Without ballast, a wooden rotor blade for a model helicopter is tail-heavy and could flutter. It has a 33 mm chord, is 303 mm long from bolt to tip, and weighs about 15.4 g with its centre of mass 14 mm behind the leading edge. Ballast in the nose should bring that to no more than 11 mm. It will lie in a groove centred 4 mm behind the leading edge, where the blade is 3.5 mm thick, and be bedded in epoxy under paint. The tip's corner starts to round off 290 mm from the bolt, and the root's tapered reinforcement leaves the nose clear from 40 mm outward. The bolt turns 49 mm from the mast at 2,600 rpm. Blades come in matched pairs, 1,600 a year.

The ballast has to be dense, thin and spread along the blade. Drawn brass rod is all three, comes to a close diameter, and won't rust under the paint. Sawing it to length is the only operation, and equal lengths help to match the pairs.

The rod runs from 40 to 290 mm, so it is 250 mm long. At 2.4 mm diameter it weighs 9.6 g and brings the blade's centre of mass to (15.4 × 14 + 9.6 × 4) / 25 = 10.2 mm, or 31% of the chord. A 2 mm rod would only just reach 11 mm. A 3 mm rod would leave a quarter of a millimetre of cover above and below; this one leaves about half.

In flight the rod pulls outward with 0.0096 × 0.214 × 272² = 152 N. Spread over its 1,885 mm² surface, that is 0.08 MPa on the epoxy, so plain ends are enough.

The part in build123d (millimetres):

```python
"""Blade weight, drawn along Z from its inner end, which lies 40 mm from the blade's bolt."""

from math import acos, sin, tan
from build123d import *

PITCH = {1.6: 0.35, 2: 0.4, 2.5: 0.45, 3: 0.5}  # ISO metric coarse threads
weight_d = 2.4
weight_x = (40, 290)


def outline(corners, plane=Plane.XY):
    """A flat face through corners (u, v), or (u, v, radius) where the corner is rounded."""
    points, turns = [Vector(c[0], c[1]) for c in corners], []
    for k, corner in enumerate(corners):
        here, radius = points[k], corner[2] if len(corner) > 2 else 0
        back, on = (points[k - 1] - here).normalized(), (points[(k + 1) % len(points)] - here).normalized()
        if radius:
            half = acos(back.dot(on)) / 2
            crown = here + (back + on).normalized() * (radius / sin(half) - radius)
            turns.append((here + back * (radius / tan(half)), crown, here + on * (radius / tan(half))))
        else:
            turns.append((here,))
    edges = []
    for turn, following in zip(turns, turns[1:] + turns[:1]):
        if len(turn) == 3:
            edges.append(Edge.make_three_point_arc(*turn))
        if (following[0] - turn[-1]).length > 1e-6:
            edges.append(Edge.make_line(turn[-1], following[0]))
    return plane * Face(Wire(edges))


def turn(section, mode=Mode.ADD):
    """Revolves a half section (radius, z) about Z."""
    revolve(outline(section, Plane.XZ), Axis.Z, mode=mode)


def tube_section(d, bore, z0, z1, edge=0.2, lead=0.2):
    r, b = d / 2, bore / 2
    inside = [(b + lead, z1), (b, z1 - lead), (b, z0 + lead), (b + lead, z0)] if bore and lead else [(b, z1), (b, z0)]
    return [*([(r - edge, z0), (r, z0 + edge), (r, z1 - edge), (r - edge, z1)] if edge else [(r, z0), (r, z1)]), *inside]


def tap_drill(hole):
    """Diameter and full depth of the hole under a thread."""
    return hole.d - PITCH[hole.d], hole.depth + 2 * PITCH[hole.d] * hole.blind


def cut_holes(holes):
    for hole in holes:
        r, mouth, far = hole.d / 2, hole.mouth / 2, hole.far_mouth / 2
        section = [(0, 0), *([(mouth, 0), (r, mouth - r)] if mouth else [(r, 0)]), *([(r, hole.depth + r - far), (far, hole.depth)] if far else [(r, hole.depth)])]
        if hole.blind and hole.kind == "tap":
            core, depth = tap_drill(hole)
            section += [(core / 2, hole.depth), (core / 2, depth), (0, depth + 0.3 * core)]
        else:
            section.append((0, hole.depth + 0.3 * hole.d * hole.blind))
        add(Plane(hole.at, z_dir=hole.along) * Solid.revolve(outline(section, Plane.XZ), 360, Axis.Z), mode=Mode.SUBTRACT)


weight_length = weight_x[1] - weight_x[0]
section = tube_section(weight_d, 0, 0, weight_length, 0)
holes = ()

with BuildPart() as part:
    turn(section)
    cut_holes(holes)

result = part.part
```
